A plug-in card has to be centred before its backplane contacts touch. Design the pin that does this at the card's left ear.

The ear is 1.21 mm steel sheet and its rear face is the datum; the pin's axis lies 5 mm from the ear's side edge and 4.5 mm below its top edge. A thin panel is stuck flat on the ear's front face, so nothing may stand proud there. The rear face seats on the chassis.

The chassis hole takes a 4.5 mm pin. Its mouth has a recess 8 mm wide and 1.5 mm deep, and there is 35 mm of free depth. The card may arrive 1 mm off centre. The first contacts touch 8 mm before the card is home. We need 10,000 a year, and cards are swapped many times.

I make the pin 4.5 mm in diameter and 28 mm long from the ear. The last 7 mm tapers to 2.2 mm, so the tip finds the hole with up to 1.15 mm of error. The full diameter enters the hole proper about 19.5 mm before the card is home, well ahead of the contacts at 8 mm.

A collar 7 mm wide and 1 mm thick bears on the ear and keeps the pin square. It disappears into the chassis recess, so the ear still seats, and it stays at least 1 mm inside the ear's edges.

The tail fills a 4.6 mm hole and is riveted into a 90° countersink, 5.8 mm wide, flush with the front face for the panel.

Every section is round and free of undercuts before riveting. That suits cold heading from soft C10C wire, which is quick at this volume. Zinc plating protects it.

The model, in OpenSCAD:

```openscad
// Guide pin.

$fn = 96;

SHEET = 1.21;
PIN_D = 4.5;
PIN_L = 28;
PIN_POINT = 7;
TAIL_HOLE = 4.6;
SINK_D = 5.8;
PIN_COLLAR = [7, 1];

// From the axis under a shoulder at z = 0, through the sheet and its countersink.
function riveted_tail() =
    let (flare = (SINK_D - TAIL_HOLE) / 2)
    [
        [0, -SHEET],
        [SINK_D / 2, -SHEET],
        [TAIL_HOLE / 2, flare - SHEET],
        [TAIL_HOLE / 2, 0]
    ];

PIN_PROFILE = [
    [PIN_COLLAR[0] / 2, 0],
    [PIN_COLLAR[0] / 2, PIN_COLLAR[1]],
    [PIN_D / 2, PIN_COLLAR[1]],
    [PIN_D / 2, PIN_L - PIN_POINT],
    [1.1, PIN_L],
    [0, PIN_L]
];
profile = concat(riveted_tail(), PIN_PROFILE);

rotate_extrude()
    polygon(profile);
```
